This case holds a drone's removable battery; 100,000 a year. Axes: x from the centre plane, y aft, z up.

It slides from the tail into a tunnel whose half width, floor and roof are 18, 27.3 and 44.8 at y = 57, and 18.7, 26.6 and 45.5 at y = 134. The tunnel's front wall is at y = 56.4; there a spring pushes the pack out with 9 N, at x = 13.2, z = 41.4. The roof has a channel along x = 8.7, 1.5 deep with flanks of 25 degrees, 2.2 wide at the roof's face in front and 3.2 at the tail, and a rail along x = -8.7 hanging 0.7 below the roof. The pack must not enter upside down. Two openings in the roof, x = ±2.6 to ±6, end at y = 130.8; use them to hold the pack, and let a thumb at the tail free it.

Inside go two stacked pouch cells, 33 x 64 x 13.2 mm together, with 1.6 mm over them for swelling, and an upright board, 33 x 14.2, whose socket (13 x 4.4, 4.6 deep) looks forward at z = 40. A cap closes the tail at y = 134.1 and is welded on. Its skirt reaches 2.7 mm into the case, and its tray, under the middle of the roof from y = 115.6, shuts the cells off from a latch there and leaves that latch 1.7 mm to bend at y = 130.5. The case must not feed a fire.

A case beside lithium cells has to be flame-retardant, weld well and bend at a latch. PC-ABS V0 does all three, in a grade rated V-0 at 0.9 mm or thinner; many earn it only at 1.5. I mould it as a deep cup with 0.9 mm walls, closed at the front. The tunnel widens toward the tail, so the case does too, and the long core draws out.

It lies 0.05 mm off the floor, 0.2 off the sides and 0.9 under the roof. A rib 2.2 high at x = 8.7 runs in the roof's channel; upside down, it strikes the tunnel's mouth. That takes the rail too: the pack's front is 18.76 mm high over the rib, and the mouth has 18.2 under the rail but 18.9 beside it.

A solid rib would be up to 2.9 mm through at its foot, on a wall of 0.9, so it would sink and cool slowly. A ridge on the core hollows it to flanks of 0.9 mm. Under the crest, which is narrow in front, up to 1.5 mm is left there, because the ridge has thinned to 0.3. The rib widens toward the tail, so the core still draws out, and the cap shuts the hollow's end.

The latch is a tongue of the roof, cut free by two slits from y = 117 and thickened to 1.5 mm. Two barbs rise 1.9 mm, so they reach 1 mm past the roof's face and catch after 0.3 mm of travel. Pressing them clear bends the tongue by about 1.1%, which the plastic stands. A thumb pad sits at its end. One slide from above forms slits, barbs and pad.

The cap's tray under the latch takes room that the cells need for swelling. At their aft end, y = 128, the case's roof is 2.8 mm above them and the tray hangs 2.3 below it, so 0.5 mm is left where 1.6 is needed. The cells must be 6 mm thick instead of 6.6 each; that leaves 1.7 mm, and costs about a tenth of their charge.

The front wall has an opening for the socket, and two small seats behind it set the board's depth.

CAD program (CadQuery, mm):

```python
"""Battery case."""

import math
import cadquery as cq

COVE = 0.4  # radius of the inside corners between moulded walls
GLUE_GAP = 0.16
TAIL = 134
TUNNEL = [(57, 18, 27.3, 44.8), (TAIL, 18.7, 26.6, 45.5)]
BATTERY_PLAY = 0.2
BATTERY_HEADROOM = 0.9
BATTERY_FRONT = 57.6
BATTERY_WALL = 0.9
BATTERY_CAP = 1.4
BATTERY_SOLE = 0.05  # play under the pack, which slides on the tunnel's floor
RAIL_X, GUIDE_H = 8.7, 2.2  # a rail under the roof on the left; on the right the pack's guide rib, which stops it at the mouth if it is upside down
CELL_Z = 35.6
LATCH_ROOT = 117
LATCH_CATCH = 130.5
LATCH_HALF = 5.6
LATCH_THICK = 1.5
LATCH_BARB = 1.9
SOCKET, SOCKET_Z = (13, 4.6, 4.4), 40
KEY_PROUD = 0.4
BATTERY_END = TAIL + 0.1 + BATTERY_CAP
PACK_BOARD_Y = BATTERY_FRONT + SOCKET[1]


def tan(degrees):
    return math.tan(math.radians(degrees))


def oblong(width, height, radius, x=0, z=0):
    return [(x + i * width / 2, z + j * height / 2, radius) for i, j in ((1, -1), (1, 1), (-1, 1), (-1, -1))]


def along(line, u):
    """The height of a line at u."""
    (u0, v0), (u1, v1) = line
    return v0 + (v1 - v0) * (u - u0) / (u1 - u0)


def outline(corners, y):
    """Lines and arcs round the (x, z, radius) corners; radii too large for their edge shrink to fit."""
    points = [cq.Vector(x, y, z) for x, z, _ in corners]
    count = len(points)
    sides = [points[k] - points[k - 1] for k in range(count)]
    ways = [side.normalized() for side in sides]
    wanted = [corners[k][2] * math.tan(ways[k].getAngle(ways[(k + 1) % count]) / 2) for k in range(count)]
    fits = [min(1, 0.94 * sides[k].Length / max(wanted[k] + wanted[k - 1], 1e-9)) for k in range(count)]
    arcs = []
    for k, p in enumerate(points):
        a, b = ways[k], ways[(k + 1) % count]
        run = wanted[k] * min(fits[k], fits[(k + 1) % count])
        arcs.append((p - a * run, a, p + b * run, run))
    edges = []
    for k, (start, way, end, run) in enumerate(arcs):
        edges.append(cq.Edge.makeLine(arcs[k - 1][2], start))
        if run:
            edges.append(cq.Edge.makeTangentArc(start, way, end))
    return cq.Wire.assembleEdges(edges)


def stack(levels):
    """A loft through (y, corners) levels."""
    return cq.Workplane(obj=cq.Solid.makeLoft([outline(corners, y) for y, corners in levels], True))


def cove_section(point, first, second):
    """A cove's section between two faces, given by their normals. It is sunk a little, so that it cuts into both."""
    middle, half = (first + second).normalized(), first.getAngle(second) / 2
    centre = point + middle * ((COVE - 0.02) / math.cos(half))
    a, crown, b, root = centre - first * COVE, centre - middle * COVE, centre - second * COVE, point - middle * 0.15
    return cq.Wire.assembleEdges([cq.Edge.makeThreePointArc(a, crown, b), cq.Edge.makeLine(b, root), cq.Edge.makeLine(root, a)])


def tunnel_at(y):
    """Half width, floor and roof of the battery tunnel."""
    return [along([(row[0], row[k]) for row in TUNNEL], y) for k in (1, 2, 3)]


def battery_top(y):
    return tunnel_at(y)[2] - BATTERY_HEADROOM


def battery_section(y, wall=0.0):
    half, low, _ = tunnel_at(y)
    low, top = low + BATTERY_SOLE + wall, battery_top(y) - wall
    return oblong(2 * (half - BATTERY_PLAY - wall), top - low, 2.4 - wall, 0, (top + low) / 2)


def battery_form(front, back, wall=0.0):
    return stack([(y, battery_section(y, wall)) for y in (front, back)])


def guide_width(y):
    return along([(BATTERY_FRONT, 0.6), (TAIL, 1.6)], y)


def guide_form(front, back):
    """The pack's guide rib, with flanks of 25 degrees."""
    def section(y):
        half, spread, foot, top = guide_width(y) / 2, (GUIDE_H + 0.3) * tan(25), battery_top(y) - 0.3, battery_top(y) + GUIDE_H
        return [(RAIL_X - half - spread, foot, 0), (RAIL_X + half + spread, foot, 0), (RAIL_X + half, top, COVE), (RAIL_X - half, top, COVE)]
    return stack([(y, section(y)) for y in (front, back)])


def guide_cove(front, back, side):
    """The cove between the roof and one flank of the guide rib; side is 1 for the right flank, -1 for the left."""
    points = [cq.Vector(RAIL_X + side * (guide_width(y) / 2 + GUIDE_H * tan(25)), y, battery_top(y)) for y in (front, back)]
    way = (points[1] - points[0]).normalized()
    roof = cq.Vector(1, 0, 0).cross(way).normalized()
    flank = (way.cross(cq.Vector(-side * tan(25), 0, 1)) * side).normalized()
    return cq.Workplane(obj=cq.Solid.makeLoft([cove_section(point, roof, flank) for point in points]))


def guide_room(front, back):
    """The hollow in the guide rib, which leaves its flanks one wall thick; it rises toward the tail, where the rib is wider."""
    def section(y):
        low, high = -BATTERY_WALL - 0.3, along([(BATTERY_FRONT, 0.4), (TAIL, GUIDE_H - BATTERY_WALL)], y)
        foot, crest = (guide_width(y) / 2 + (GUIDE_H - z) * tan(25) - BATTERY_WALL / math.cos(math.radians(25)) for z in (low, high))
        return [(RAIL_X - foot, battery_top(y) + low, 0), (RAIL_X + foot, battery_top(y) + low, 0), (RAIL_X + crest, battery_top(y) + high, COVE), (RAIL_X - crest, battery_top(y) + high, COVE)]
    return stack([(y, section(y)) for y in (front, back)])


def latch_slits():
    middle, widen = LATCH_HALF + 0.5, (TAIL + 6 - LATCH_ROOT) * tan(0.55)
    return (
        cq.Workplane("XY", origin=(0, 0, 42.4))
        .polyline([(middle - 0.35, LATCH_ROOT), (middle + 0.35, LATCH_ROOT), (middle + 0.35 + widen, TAIL + 6), (middle - 0.35 - widen, TAIL + 6)])
        .close()
        .extrude(46 - 42.4)
        .edges("|Z and <Y")
        .fillet(0.3)
        .mirror("YZ", union=True)
    )


end, rise = BATTERY_END + KEY_PROUD, LATCH_THICK - BATTERY_WALL
case = battery_form(BATTERY_FRONT, end).union(guide_form(BATTERY_FRONT, end))
case = case.union(guide_cove(BATTERY_FRONT, end, 1)).union(guide_cove(BATTERY_FRONT, end, -1))

tongue = [(LATCH_ROOT - 9, LATCH_HALF - 0.6, -0.1), (LATCH_ROOT - 2, LATCH_HALF + 0.3, rise), (end, LATCH_HALF + 0.5, rise)]
case = case.union(stack([(y, oblong(2 * half, high + 0.4, 0, 0, battery_top(y) + (high - 0.4) / 2)) for y, half, high in tongue]))

room = battery_form(BATTERY_FRONT + BATTERY_WALL, end + 1, BATTERY_WALL).faces("<Y").edges().fillet(COVE)
case = case.cut(room)
case = case.cut(guide_room(BATTERY_FRONT + 1, end + 1))  # a ridge on the core

# the pack board's seats
seat_x, seat_y = tunnel_at(PACK_BOARD_Y)[0] - 1.5, BATTERY_FRONT + 0.4
narrowing = 2 * (PACK_BOARD_Y - seat_y) * tan(0.6)
seat = stack([(seat_y, oblong(2, 1, 0, seat_x, CELL_Z)), (PACK_BOARD_Y, oblong(2 - narrowing, 1 - narrowing, 0, seat_x, CELL_Z))])
case = case.union(seat.mirror("YZ", union=True))

# for the cap's skirt and its cove
lead_in = stack([(y, battery_section(y, BATTERY_WALL - out)) for y, out in ((TAIL - 0.25, -0.1), (TAIL + 0.2, 0.35))])
trim = (
    cq.Workplane("XY", origin=(0, TAIL + 0.1, 0))
    .box(60, end + 1 - (TAIL + 0.1), 60, centered=(True, False, False))
    .union(lead_in)
    .cut(cq.Workplane("XY", origin=(0, TAIL - 1, 42)).box(2 * LATCH_HALF + 1, end + 2 - (TAIL - 1), 6, centered=(True, False, False)))
)
case = case.cut(trim)
case = case.cut(latch_slits())

top = battery_top(LATCH_CATCH)
barb = (
    cq.Workplane("YZ", origin=(LATCH_HALF - 2.4, 0, 0))
    .polyline([(LATCH_CATCH - 5, top - 0.3), (LATCH_CATCH, top - 0.3), (LATCH_CATCH, top + LATCH_BARB), (LATCH_CATCH - 0.6, top + LATCH_BARB)])
    .close()
    .extrude(2.2)
)
case = case.union(barb.mirror("YZ", union=True))

thumb_pad = (
    cq.Workplane("XZ", origin=(0, end, top + 1.5))
    .rect(5.4, 3.2)
    .extrude(end - (TAIL + 0.4))
    .edges("|Y")
    .fillet(0.6)
)
case = case.union(thumb_pad)

socket = (
    cq.Workplane("XZ", origin=(0, BATTERY_FRONT + 2, SOCKET_Z))
    .rect(SOCKET[0] + GLUE_GAP, SOCKET[2] + GLUE_GAP)
    .extrude(3)
    .edges("|Y")
    .fillet(0.4)
)
case = case.cut(socket)

result = case
```
